Six thin leads and one thick cable meet at the edge of a small positioning stage, and this part holds their sockets down on its base plate.

Datum: the plate's surface under the middle of the main socket, x inward, y to the rear. The plate's edge is at x = -3.
- Main socket: 6 x 22.9 x 3.2 mm, mouth at the edge.
- Five lead sockets, each 1.9 wide, 4 long and 4.4 high, stand at x = 5.4 to 13.4 in 2 mm steps. Their mouths face rearward at y = 9.5.
- A sixth, at x = 5.4, faces forward at y = -9.
- Their tails run to the back of the main socket.
- The plate has M2 threads at (-0.5, ±15).

The stage's body begins at x = 16, and its slide passes 5.6 mm above the plate. A 20 N tug on the cable ends here. Dry lab air; 60 a year.

The slide's 5.6 mm decides the section. The lead sockets are 4.4 mm high and have 0.1 mm above them, so a 0.7 mm roof brings the holder to 5.2 mm and leaves 0.4 mm free. Over the main socket the roof is 1.9 mm thick.

The holder is milled from 6061-T6. It is open underneath, since the plate closes it, and every channel runs out through an edge, so no cutter has to make a sharp inside corner. The main seat is 23.1 x 3.3 mm, which leaves 0.1 mm each side and above for adhesive. A 20 N tug over the socket's 137 mm² top is 0.15 MPa.

The wing over the lead sockets has a 10 mm wide tunnel, five times 2 mm, open at both ends for the plugs. Its 0.8 mm outer wall ends at x = 15.2. The tunnel is 4.5 mm high, 0.1 mm more than the lead sockets: a tunnel of 4.4 mm would leave nothing above them for adhesive, and a socket slightly over size would hold the holder off the plate. The two ears are cut down to 2.3 mm, so an M2 cap head ends at 4.3 mm, also under the slide.

CAD program (CadQuery, mm):

```python
"""Socket holder."""

import cadquery as cq


def span(size, middle=0):
    return middle - size / 2, middle + size / 2


M2 = 2
FREE = {M2: 2.2}
PLATE = 90
PLATE_RIM = 42.5
SOCKET_W = 22.9
SOCKET_H = 3.2
SOCKET_L = 6
HOLDER_L, HOLDER_BRIDGE, HOLDER_H, HOLDER_R, HOLDER_SCREW, GRIP = 36, 25.6, 5.2, 1, 15, 2.3  # GRIP: metal under the head of an M2 x 5
HOLDER_SEAT_W, HOLDER_SEAT_H = SOCKET_W + 0.2, SOCKET_H + 0.1
SOCKET_X = SOCKET_L / 2 - PLATE / 2
HOLDER_SCREWS = [(-PLATE_RIM - SOCKET_X, y) for y in (HOLDER_SCREW, -HOLDER_SCREW)]
NANO_H = 4.4
NANO_PITCH = 2
NANO_COUNT = 5
WING_Y, WING_WALL, WING_R, WING_X0 = (-9, 9.5), 0.8, 1.6, 5.4  # the holder's wing roofs them and their tails
NANO_XS = [WING_X0 + k * NANO_PITCH for k in range(NANO_COUNT)]
TUNNEL_X = NANO_XS[0] - NANO_PITCH / 2, NANO_XS[-1] + NANO_PITCH / 2
TUNNEL_H = NANO_H + 0.1  # room for adhesive over the lead sockets
HOLDER_OUTLINE = [
    (-SOCKET_L / 2, -HOLDER_L / 2), (SOCKET_L / 2, -HOLDER_L / 2), (SOCKET_L / 2, WING_Y[0]), (TUNNEL_X[1] + WING_WALL, WING_Y[0]),
    (TUNNEL_X[1] + WING_WALL, WING_Y[1]), (SOCKET_L / 2, WING_Y[1]), (SOCKET_L / 2, HOLDER_L / 2), (-SOCKET_L / 2, HOLDER_L / 2),
]


def block(x, y, z):
    """A block between two x, two y and two z."""
    size = [abs(b - a) for a, b in (x, y, z)]
    return cq.Workplane("XY").box(*size, centered=False).translate((min(x), min(y), min(z)))


# the corners between the bar and its wing, then the ends of the bar
wing_corners = cq.selectors.BoxSelector(
    (SOCKET_L / 2 - 0.1, WING_Y[0] - 0.1, 0.1),
    (SOCKET_L / 2 + 0.1, WING_Y[1] + 0.1, HOLDER_H - 0.1),
)
holder = (
    cq.Workplane("XY")
    .polyline(HOLDER_OUTLINE)
    .close()
    .extrude(HOLDER_H)
    .edges("|Z")
    .edges(wing_corners)
    .fillet(WING_R)
    .edges("|Z and (<Y or >Y)")
    .fillet(HOLDER_R)
)

for side in (1, -1):
    holder = holder.cut(block(span(SOCKET_L), (side * HOLDER_BRIDGE / 2, side * HOLDER_L / 2), (GRIP, HOLDER_H)))
holder = holder.cut(block((-SOCKET_L / 2, TUNNEL_X[1]), span(HOLDER_SEAT_W), (0, HOLDER_SEAT_H)))
holder = holder.cut(block(TUNNEL_X, span(HOLDER_L), (0, TUNNEL_H)))
holder = holder.cut(cq.Workplane("XY").pushPoints(HOLDER_SCREWS).circle(FREE[M2] / 2).extrude(GRIP))

result = holder
```
